- Holds a waiting 40 mm ball back in a launcher's barrel until the next ball pushes it on to the throwing wheel.
- The barrel's bore is 43.4 mm at the rear, where a ball on its floor leaves 3.4 mm free under the roof, and widens to 44 mm at the front end.
- Datum: floor of a notch, 5.4 mm wide and 1 mm deep, in the rear end of the roof's tongue. The tongue is 2.1 mm thick there, and both edges of the notch's floor are bevelled by 0.5 mm. A groove 5.4 mm wide runs along the roof from 10 mm forward of the datum.
- The ball should wait with its centre about 26 mm forward of the datum. The barrel ends at 39 mm.
- The barrel tilts to 24° nose down; one ball weighs 0.027 N.
- About 1.5 million balls a year pass it.
- 3,000 needed yearly.

The ball needs a light stop that gives way, and there is only 3.4 mm of height for it. A leaf of hard stainless strip, 5 mm wide and 0.2 thick, fits the groove. It lies flat for 12 mm, then bends 11° down into the bore for 25.5 mm. The tip comes 37 mm forward, inside the barrel, and about 1.4 mm lower than the top of a passing ball.

As a cantilever the arm has 0.12 N/mm at its tip, so it presses on a passing ball with about 0.17 N. Without friction, only its slope holds a ball back. That hold peaks with the ball touching 24 mm along the arm, where the leaf has given 1 mm, presses with 0.14 N and still slopes 7.5°: 0.14 × tan 7.5° = 0.018 N. At full tilt a ball pulls with 0.011 N, so a ball at rest stays. The next ball may roll 30 mm down to the leaf, though, and 10 mm more until it is under the tip, which brings 0.011 × 40 = 0.44 N·mm. The leaf stores only 0.12 N·mm by then, so friction must stop the rest. Try this at full tilt before the leaf is ordered. Each pass bends the leaf to some 130 MPa, low for this steel, so millions of balls shouldn't tire it.

The rear end hooks round the tongue with a gap of 2.25 mm, which leaves room for the adhesive, and is bonded. Bends have a 0.8 mm radius, four times the thickness, as hard strip cracks in tighter ones. The blank is laser cut, then formed.

The part in CadQuery (millimetres):

```python
"""Discharge spring, drawn upside down: +x points forward and +z down into the bore. A leaf that hooks round the end of the roof's tongue at x = 0, lies flat along +x and is then bent toward +z."""

import math
import cadquery as cq

LEAF_W, LEAF_T, LEAF_FOOT, LEAF_ARM, LEAF_ANGLE, LEAF_BEND_R = 5, 0.2, 12, 25.5, 11, 0.8
LEAF_HOOK = 5
LEAF_GAP = 2.25


def polar(r, angle, centre=(0, 0)):
    return centre[0] + r * math.cos(math.radians(angle)), centre[1] + r * math.sin(math.radians(angle))


t, r, knee = LEAF_T, LEAF_BEND_R, (LEAF_FOOT, 0)
tip = polar(LEAF_ARM, LEAF_ANGLE, knee)
run = (r + t) * math.tan(math.radians(LEAF_ANGLE / 2))  # from the knee to either end of its bend
bend_end = polar(run, LEAF_ANGLE, knee)

leaf = (
    cq.Workplane("XZ")
    # inner side, from the hook to the tip
    .moveTo(LEAF_HOOK, -LEAF_GAP)
    .lineTo(r, -LEAF_GAP)
    .tangentArcPoint((0, -LEAF_GAP + r), relative=False)
    .lineTo(0, -r)
    .tangentArcPoint((r, 0), relative=False)
    .lineTo(LEAF_FOOT - run, 0)
    .tangentArcPoint(bend_end, relative=False)
    .lineTo(*tip)
    # outer side, back to the hook
    .lineTo(*polar(t, LEAF_ANGLE + 90, tip))
    .lineTo(*polar(t, LEAF_ANGLE + 90, bend_end))
    .tangentArcPoint((LEAF_FOOT - run, t), relative=False)
    .lineTo(r, t)
    .tangentArcPoint((-t, -r), relative=False)
    .lineTo(-t, -LEAF_GAP + r)
    .tangentArcPoint((r, -LEAF_GAP - t), relative=False)
    .lineTo(LEAF_HOOK, -LEAF_GAP - t)
    .close()
    .extrude(LEAF_W / 2, both=True)
)

result = leaf
```
